- Body between a welding robot's bend and twist axes. Datum: their crossing, with x along the bend axis.
- Bend reducer: face at x = −35 mm, 62 mm register 2 mm high, eight M4 threads on a 46 mm circle, a 4 mm pin. Its fixed housing, 74 mm across, ends at x = −38.
- Opposite: a 56 mm journal ring, pressed in from x = 47 to 33.
- The fork's bosses end at x = −39 and 50.
- Twist reducer, 103 mm ahead: 74 mm body, 25.5 deep; twelve M3 on an 84 mm circle.
- Behind it on the twist axis: stator 60 mm across at 56 to 66 ahead, with windings 55.4 across that stand out 4.5 at each end, encoder 56 at 46 to 50, brake 52 at 33 to 45. The brake leaves rearward on a 53 × 59 mm plate seated at 31, with four M3 screws at x = ±20, z = ±25.
- A 17 mm torch cable enters from behind, at up to 130° of bend.
- Peaks: 52 N·m bend, 49 N·m twist. Spatter. 100 a year.

Every gram here loads the bend motor, so the body is aluminium A356. It is sand-cast with cores for its bores and slot, then milled from four sides.

The twist axis decides the inside. Its bores step down from the front: 74, 60, 57.4, 56 and 52 mm. One set-up cuts them all, so reducer, stator, encoder and brake share one centre line. The outside follows: a 107 mm ring round the reducer, then a 69 mm neck that leaves at least 4.5 mm of wall.

Behind the brake plate's seat a slot 54 mm wide runs right through between the two hubs. It lets the torch cable swing as the wrist bends, and lets the brake come out on its 53 mm plate.

The slot leaves 8 mm of metal at the bend reducer. Its M4 screws go in from inside the slot, and a register centres the joint. On a flat wall their 4 mm heads would stand in the slot and leave only 50 mm, 3 mm too little for the brake's plate. So each of the eight holes has a counterbore 7.5 mm across and 4.2 mm deep on the slot's side, cut through the opposite hub's 54 mm bore. That leaves 3.8 mm under the heads, for screws 12 mm long. The hub's ends at x = −37 and 47 clear the fork by 2 and 3 mm. The first clears the bend reducer's housing by only 1 mm.

CAD program (build123d, mm):

```python
"""Wrist."""

import functools
import math
from collections import namedtuple
from build123d import *

STOCK, DRAFT, LEAD = 2.5, 1.2, 0.8  # castings: machining stock, degrees of draft; lead-in of a seat
CLEAR = {3: 3.4, 4: 4.5, 5: 5.5, 6: 6.6, 8: 9, 10: 11, 12: 13.5}  # ISO 273 clearance holes
UP = (Align.CENTER, Align.CENTER, Align.MIN)


def top(x=0, y=0, z=0):
    return Plane((x, y, z), (1, 0, 0), (0, 0, 1))


def bottom(x=0, y=0, z=0):
    return Plane((x, y, z), (1, 0, 0), (0, 0, -1))


def right(x=0, y=0, z=0):
    return Plane((x, y, z), (0, 1, 0), (1, 0, 0))


def left(x=0, y=0, z=0):
    return Plane((x, y, z), (0, -1, 0), (-1, 0, 0))


def front(x=0, y=0, z=0):
    return Plane((x, y, z), (1, 0, 0), (0, -1, 0))


def back(x=0, y=0, z=0):
    return Plane((x, y, z), (-1, 0, 0), (0, 1, 0))


def polar(r, angle):
    return r * math.cos(math.radians(angle)), r * math.sin(math.radians(angle))


def bolt_circle(pcd, count, start=0):
    return [polar(pcd / 2, start + k * 360 / count) for k in range(count)]


def corners(x, y):
    return [(x, y), (-x, y), (-x, -y), (x, -y)]


def outline(points):
    """A sketch through corners (x, y) or (x, y, radius)."""
    turns = []
    for k, point in enumerate(points):
        before, here, after = (Vector(*p[:2]) for p in (points[k - 1], point, points[(k + 1) % len(points)]))
        u, v, radius = (before - here).normalized(), (after - here).normalized(), point[2] if len(point) > 2 else 0
        half = math.radians(u.get_angle(v)) / 2
        reach = radius / math.tan(half)
        turns.append((here + u * reach, here + (u + v).normalized() * (radius / math.sin(half) - radius) if radius else None, here + v * reach))
    with BuildSketch() as sketch:
        with BuildLine():
            for k, (start, middle, end) in enumerate(turns):
                if (start - turns[k - 1][2]).length > 1e-6:
                    Line(turns[k - 1][2], start)
                if middle is not None:
                    ThreePointArc(start, middle, end)
        make_face()
    face = sketch.sketch.face()
    return Sketch([face if face.normal_at().Z > 0 else -face])


def rounded(x0, y0, x1, y1, radius=0):
    return outline([(x0, y0, radius), (x1, y0, radius), (x1, y1, radius), (x0, y1, radius)])


def pad(sketch, at, height, taper=0, mode=Mode.ADD):
    """Extrudes a sketch from a work plane; a negative height goes down."""
    face = (at * sketch).face()
    extrude(face if height > 0 else -face, abs(height), taper=taper, mode=mode)


def turned(points, at=Plane.XY, mode=Mode.ADD):
    """Revolves an outline of (radius, height) corners about a work plane's normal."""
    revolve(at.location * (Plane.XZ * outline(points)), Axis(at.origin, at.z_dir), mode=mode)


def lean_off(at):
    """Drafts a casting's end face on both sides of the parting, which runs along the work plane's x axis."""
    for way in (1, -1):
        split(bisect_by=Plane(at.origin, at.x_dir, at.z_dir + at.y_dir * way * math.tan(math.radians(DRAFT))), keep=Keep.BOTTOM)


def drum(d, z0, z1, at=Plane.XY, points=((0, 0),), mode=Mode.ADD):
    with Locations(at.offset(z0)):
        with Locations(*points):
            Cylinder(d / 2, z1 - z0, align=UP, mode=mode)


def hollow(d, z0, z1, at=Plane.XY, points=((0, 0),)):
    drum(d, z0, z1, at, points, Mode.SUBTRACT)


Facing = namedtuple("Facing", "what at")
Bore = namedtuple("Bore", "what at d depth over lead", defaults=(0, 0))
Mouth = namedtuple("Mouth", "what at d lead", defaults=(LEAD,))  # the lead-in of a bore that is cut from its other end
Pocket = namedtuple("Pocket", "what at sketch depth over", defaults=(0,))
Holes = namedtuple("Holes", "what at points d depth kind head", defaults=("drill", None))  # kind: drill, tap, ream, flat; head: counterbore (d, height)
Port = namedtuple("Port", "what at depth")  # a drilled way, tapped at its mouth for an M8 plug
Rim = namedtuple("Rim", "what at size slots", defaults=((),))  # the broken edge round the face on a work plane, or round the slots at these points of it
PORT_D, PORT_THREAD, MARK_D = 6.8, 14, 3
LIGHT_PRESS = 0.02
Pin = namedtuple("Pin", "d length seat")  # seat: how deep it is pressed in
WRIST_PIN = Pin(4, 10, 7)


def rim_wires(skin, rim):
    face = skin.filter_by(rim.at).filter_by(lambda face: abs(rim.at.to_local_coords(face.center()).Z) < 0.01).sort_by(SortBy.AREA)[-1]
    return [face.inner_wires().sort_by_distance(rim.at.from_local_coords(Vector(*point)))[0] for point in rim.slots] or [face.outer_wire()]


def machine(cuts):
    for cut in cuts:
        if isinstance(cut, Facing):
            split(bisect_by=cut.at, keep=Keep.BOTTOM)
        elif isinstance(cut, Rim):
            chamfer([edge for wire in rim_wires(faces(), cut) for edge in wire.edges()], cut.size)
        elif isinstance(cut, Pocket):
            pad(cut.sketch, cut.at.offset(-cut.depth), cut.depth + cut.over, mode=Mode.SUBTRACT)
        elif isinstance(cut, Holes):
            hollow(cut.d, -cut.depth, 0, cut.at, cut.points)
            if cut.head:
                hollow(cut.head[0], 0, cut.head[1], cut.at, cut.points)
        elif isinstance(cut, Port):
            hollow(PORT_D, -cut.depth, 0, cut.at)
            hollow(8, -PORT_THREAD, 0, cut.at)
        elif isinstance(cut, Mouth):
            turned([(0, -cut.lead), (cut.d / 2, -cut.lead), (cut.d / 2 + cut.lead, 0), (0, 0)], cut.at, Mode.SUBTRACT)
        elif cut.lead:
            r = cut.d / 2
            turned([(0, -cut.depth), (r, -cut.depth), (r, -cut.lead), (r + cut.lead, 0), (0, 0)], cut.at, Mode.SUBTRACT)
        else:
            hollow(cut.d, -cut.depth, cut.over, cut.at)


def zero_mark(at, depth=3):
    """One of the two holes, one on each link, that take the mastering gauge when an axis stands at its zero."""
    return Holes("zero mark", at, [(0, 0)], MARK_D, depth)


def pin_seats(face, points, pin, depth=None):
    return Holes("dowel pins", face, points, pin.d - LIGHT_PRESS, depth or pin.seat + 1, "ream")


REGISTER = 2
Wave = namedtuple("Wave", "outer flange pcd bolt body depth face end bore shaft output out_pcd out_count out_bolt input in_pcd in_bolt")
WAVE_20 = Wave(95, 8, 84, 3, 74, 25.5, 19, 31.5, 21, 26, 62, 46, 8, 4, 34, 27.5, 3)


def wave_bolts(size):
    return bolt_circle(size.pcd, 12, 15)


def output_bolts(size):
    return bolt_circle(size.out_pcd, size.out_count, 180 / size.out_count)


def output_pin(size):
    return 0, -size.out_pcd / 2


WRIST_RING_D = 107
J5_FACE_X = -35  # the bend unit's output
J6_SEAT_S, STATOR_S, ENCODER_S, BRAKE_S = 103, 56, 46, 33
BRAKE_PLATE_BOLTS = corners(20, 25)
WRIST_FLOOR_S = BRAKE_S - REGISTER
STATOR_D = 60
WINDING_L = 4.5
ENCODER_D = 56
BRAKE_D = 52
WRIST_HUB_D = 74
WRIST_HUB_X = 47
WRIST_SLOT = 27
BEND_HEAD = (7.5, 4.2)  # counterbores that keep the bend screws' heads out of the brake's way: diameter, depth
RING_SEAT_D = 56
RING_SEAT_X = 33
J6_SEAT = front(y=-J6_SEAT_S)
WRIST_FLOOR = back(y=-WRIST_FLOOR_S)


@functools.cache
def wrist_outside():
    r, x0, x1 = WRIST_RING_D / 2, J5_FACE_X - REGISTER - STOCK, WRIST_HUB_X + STOCK
    with BuildPart() as wrist:
        turned([(0, 0), (34.5, 0), (34.5, 60, 4), (r, 68, 4), (r, J6_SEAT_S + 8), (0, J6_SEAT_S + 8)], front())
        lean_off(J6_SEAT.offset(STOCK + 1))
        with BuildPart():
            drum(WRIST_HUB_D, x0 - 1, x1 + 1, right())
            lean_off(left(x0 - 0.5))
            lean_off(right(x1 + 0.5))
        pad(rounded(-35, -52, 35, 0, 6), top(), 30, 2)
        pad(rounded(-35, -52, 35, 0, 6), top(), -30, 2)
    return wrist.part


@functools.cache
def wrist_casting():
    with BuildPart() as wrist:
        add(wrist_outside())
        pad(rounded(-WRIST_SLOT + STOCK, -WRIST_FLOOR_S + STOCK, WRIST_SLOT - STOCK, 50, 2), top(z=-50), 100, mode=Mode.SUBTRACT)
        turned([(0, BRAKE_S + STOCK), (BRAKE_D / 2 - STOCK, BRAKE_S + STOCK), (BRAKE_D / 2 - STOCK, 60), (WAVE_20.body / 2 - STOCK, 82), (WAVE_20.body / 2 - STOCK, 120), (0, 120)], front(), Mode.SUBTRACT)
        hollow(48, 0, WRIST_HUB_X + 8, right())
    return wrist.part


BEND_PIN, WRIST_MARK = pin_seats(left(J5_FACE_X), [output_pin(WAVE_20)], WRIST_PIN), zero_mark(bottom(WRIST_HUB_X - 6, 0, -WRIST_HUB_D / 2))
WRIST_CUTS = [
    Facing("face of the twist unit", J6_SEAT),
    Bore("pilot of the twist unit", J6_SEAT, WAVE_20.body, WAVE_20.depth + 1.5, lead=LEAD),
    Bore("seat of the stator", J6_SEAT.offset(-WAVE_20.depth - 1.5), STATOR_D, J6_SEAT_S - WAVE_20.depth - 1.5 - STATOR_S, lead=LEAD),
    Bore("room of the windings", front(y=-STATOR_S), STATOR_D - 2.6, WINDING_L + 1),
    Bore("seat of the encoder", front(y=-STATOR_S), ENCODER_D, STATOR_S - ENCODER_S),
    Bore("seat of the brake", front(y=-ENCODER_S), BRAKE_D, ENCODER_S - WRIST_FLOOR_S + 0.5),
    Holes("twist unit screws", J6_SEAT, wave_bolts(WAVE_20), 3, 8, "tap"),
    Pocket("slot of the torch cable", WRIST_FLOOR, rounded(-WRIST_SLOT, -50, WRIST_SLOT, 50, 10), 0, 75),
    Bore("face of the bend unit", left(J5_FACE_X - REGISTER), WRIST_HUB_D + 20, 0, 6),
    Bore("register of the bend unit", left(J5_FACE_X - REGISTER), WAVE_20.output, REGISTER, lead=0.5),
    Holes("bend screws", left(J5_FACE_X), output_bolts(WAVE_20), CLEAR[4], -J5_FACE_X - WRIST_SLOT),
    BEND_PIN,
    Bore("end of the hub", right(WRIST_HUB_X), WRIST_HUB_D + 20, 0, 6),
    Bore("seat of the connecting ring", right(WRIST_HUB_X), RING_SEAT_D, WRIST_HUB_X - RING_SEAT_X + 1, lead=0.5),
    Bore("way of the key", right(RING_SEAT_X - 1), 54, RING_SEAT_X - WRIST_SLOT),
    Holes("heads of the bend screws", right(-WRIST_SLOT), output_bolts(WAVE_20), *BEND_HEAD, "flat"),  # cut through the way of the key
]
BRAKE_PLATE_TAPS = Holes("plate screws", WRIST_FLOOR, BRAKE_PLATE_BOLTS, 3, 9, "tap")

with BuildPart() as wrist:
    add(wrist_casting())
    machine([*WRIST_CUTS, BRAKE_PLATE_TAPS, WRIST_MARK])

result = wrist.part
```
